- A motor's front ball bearing, 72 mm outside, sits in a cast hub. This part keeps its outer ring from moving to the rear.
- Datum: the bearing's rear face, z = 0, rearward positive.
- The hub's rear face lies 0.2 mm in front of the datum.
- Only the outer ring may be touched, so nothing inside a diameter of 61 mm.
- Four M4 screws arrive from the front, through the hub, on an 84 mm circle. The winding leaves no room for nuts behind.
- The potted winding starts at z = 5. Plastic posts start at z = 3, outside a radius of 49.8 mm.
- Push from the shaft: 392 N.
- 3,000 a year, inside a closed motor at up to 100 °C.

A flat ring does this job, so it is laser-cut from 4 mm S235, drilled, tapped and zinc plated. At this volume no press tool is needed.

The 4 mm comes from two sides. It leaves 1 mm to the potted winding, and it gives an M4 thread almost six turns, so the ring is its own nut. Each screw carries 392 / 4 = 98 N from the shaft, which is little for M4.

The bore is 62 mm, so the ring laps 5 mm over the bearing and stays off its seal and inner ring. The outside is 96 mm: 6 mm of metal beyond the screw circle, and 1.8 mm clear of the plastic posts.

Because the bearing stands 0.2 mm proud of the hub, the flat face clamps the bearing before it can meet the hub. No step has to be machined.

CAD program (build123d, mm):

```python
"""Bearing retainer."""

from math import cos, radians, sin
from build123d import *

FRONT_SHOULDER_D = 62
RETAINER_D = 96
RETAINER_T = 4
RETAINER_PCD = 84


def polar(radius, angle):
    return radius * cos(radians(angle)), radius * sin(radians(angle))


def circle_of(diameter, angles=(45, 135, 225, 315)):
    return [polar(diameter / 2, a) for a in angles]


with BuildPart() as retainer:
    with BuildSketch():
        Circle(RETAINER_D / 2)
        Circle(FRONT_SHOULDER_D / 2, mode=Mode.SUBTRACT)
    extrude(amount=RETAINER_T)
    with Locations(*circle_of(RETAINER_PCD)):
        Hole(4 / 2)

result = retainer.part
```
